In a rope-doubled drill feed, one short axle carries a rope sheave and passes the feed cylinder's force into it. Heights count from the cylinder's socket face: the socket is 40 mm across and 21 mm deep, the sheave stands from 0.5 to 30.5 mm on a dry-running bush of 40 mm bore, and a 15 mm thick steel carriage plate, guided on rails, lies from 36 to 51 mm. The ropes pull sideways with up to 44 kN; the cylinder must lift out without cutting anything. Sixty a year.

Cylinder and ropes pull in opposite directions, 25 apart, from mid-socket to mid-sheave. That couple of 44 kN × 25 mm = 1.1 kNm runs up the axle into the carriage. On a 39.92 shank it gives 176 MPa, so S355 turned from bar will do, and it welds well to the plate. But the whole couple passes the step to the collar each time the drill feeds. In a plain corner with a tool's 0.4 radius the stress would rise nearly threefold, to about 500 MPa against a yield of 335, and a crack might start; a radius of 2 would still leave about 340. So a groove, 4 wide and 3 deep, is turned up into the shoulder close round the shank, with a radius of 3 on the shank's side. There the stress rises 1.8-fold, to about 320 MPa. Under a load that comes and goes, a radius of 3 in this steel counts only 1.6-fold, so the stress swings 88 × 1.6 = 140 either way of its mean. S355 turned to this size bears some 175 for good about a mean of nought, but about this one of 88 only 175 × (1 − 88/470) = 140. So at the full 44 kN nothing is in hand: at each change of ropes, lift the carriage off and try the groove for cracks with dye. A fillet of 3 below the shoulder would foul the sheave; the groove leaves it clear, and a rim 3 wide to stop it.

The shank is 50 long. It enters the socket by 19, leaving 2 below it, so the carriage rests on its rails and not on the cylinder. A chamfer leads it in. The axle is painted, all but the shank: a coat of 0.06 would add 0.12 to its diameter, and the play is 0.08. So the shank is masked up to the groove and stays bare, with a film of oil against rust until it is fitted.

Above the sheave the axle steps up to a 54 collar, 20 long. Its shoulder stands 31 above the socket face and leaves 0.5 above the sheave, so no clip is needed. The collar passes through the plate, ends flush with its top and is welded in. The axle lifts off with the carriage, but nothing holds the sheave on it from below: with the ropes slack, hold its 6 kg up as the carriage rises, or it slides off.

The part in build123d (millimetres):

```python
"""Sheave axle. Z is its axis and points up; the cylinder's socket face lies at z = 89."""

import functools
import math
from collections import namedtuple
from build123d import *

Z = Vector(0, 0, 1)
S355 = "structural steel S355"
ORANGE = "#e8681c paint"
Bush = namedtuple("Bush", "bore outer length")
PLAY = 0.08  # pins and shafts in their bores
LEAD_IN = 1
FINE_PITCH = {18: 1.5, 27: 2}  # ISO 9974 ports
PITCH = {3: 0.5, 5: 0.8, 6: 1, 8: 1.25, 10: 1.5, 12: 1.75, 16: 2, 20: 2.5, 24: 3, **FINE_PITCH}
DRY_BUSH = Bush(40, 44, 30)  # ISO 3547
SLED_T = 15
SLED_Z = 125
SLED_TOP = SLED_Z + SLED_T
SOCKET_TOP = 89
AXLE_D = DRY_BUSH.bore
AXLE_COLLAR_D = 54
RELIEF_W, RELIEF_R = 4, 3  # the groove in the collar's shoulder, and its radius beside the shank
SHEAVE_T = DRY_BUSH.length
pieces = {}


def title(make):
    """A piece's name: make_boom_tube gives "Boom tube"."""
    return make.__name__.removeprefix("make_").replace("_", " ").capitalize()


def listed(**entry):
    def enter(make):
        pieces[title(make)] = entry if "bought" in entry else {"folder": make.__name__.removeprefix("make_"), **entry}
        return functools.cache(make)

    return enter


def made(material, finish, **more):
    return listed(material=material, finish=finish, **more)


Eye = namedtuple("Eye", "x y r")


def course(corners, closed=True):
    """Lines and arcs through corners: (x, y), (x, y, fillet radius), or an Eye that is passed anticlockwise."""
    rounds = []
    for k, corner in enumerate(corners):
        here, r = Vector(corner[:2]), corner[2] if len(corner) > 2 else 0
        if r and not isinstance(corner, Eye):
            back, ahead = ((Vector(corners[n % len(corners)][:2]) - here).normalized() for n in (k - 1, k + 1))
            here += (back + ahead).normalized() * r / math.sqrt((1 - back.dot(ahead)) / 2)
            r = math.copysign(r, ahead.cross(back).Z)
        rounds.append((here, r))
    runs = []
    for (a, ra), (b, rb) in zip(rounds, rounds[1:] + rounds[:closed]):
        way = (b - a).normalized().rotate(Axis.Z, math.degrees(math.asin((ra - rb) / (b - a).length)))
        runs.append((a + way.cross(Z) * ra, b + way.cross(Z) * rb, way, rb))
    edges = []
    for (start, end, way, r), following in zip(runs, runs[1:] + runs[:1]):
        edges.append(Edge.make_line(start, end))
        if r:
            edges.append(Edge.make_tangent_arc(end, way, following[0]))
    return edges


def outline(corners):
    face = Face(Wire(course(corners)))
    return face if face.normal_at().Z > 0 else -face


def drilled(blank, drillings):
    """Drills a blank. A tapped hole is drawn at its major diameter, with the core drilled four pitches deeper."""
    with BuildPart() as part:
        add(blank)
        for hole in drillings:
            with Locations(Plane(hole.at, z_dir=hole.way)):
                Cylinder(hole.d / 2, hole.depth, align=STANDING, mode=Mode.SUBTRACT)
                if hole.kind == "tapped":
                    Cylinder(core(hole.d) / 2, hole.depth + 4 * PITCH[hole.d], align=STANDING, mode=Mode.SUBTRACT)
    return part.part


def core(d):
    return round(d - PITCH[d], 1)


STANDING = (Align.CENTER, Align.CENTER, Align.MIN)


def turned(corners, drillings=()):
    """A round piece about Z; corners are (radius, z)."""
    with BuildPart() as part:
        with BuildSketch(Plane.XZ):
            add(outline(corners))
        revolve(axis=Axis.Z)
    return drilled(part.part, drillings)


def axle_foot():
    """The end of an axle that stands in the feed cylinder's socket and carries a sheave, and the collar that is welded into the carriage."""
    r, tip, shoulder = (AXLE_D - PLAY) / 2, SOCKET_TOP - 19, SOCKET_TOP + SHEAVE_T + 1
    root, rim = shoulder + RELIEF_R, r + RELIEF_W  # the groove eases the stress in the corner, and leaves the sheave clear
    return [(0, tip), (r - LEAD_IN, tip), (r, tip + LEAD_IN), (r, root, RELIEF_R), (rim, root, 0.5), (rim, shoulder),
            (AXLE_COLLAR_D / 2, shoulder), (AXLE_COLLAR_D / 2, SLED_TOP)]


@made(S355, ORANGE)  # the shank is masked and stays bare
def make_sheave_axle():
    return turned([*axle_foot(), (0, SLED_TOP)])


result = make_sheave_axle()
```
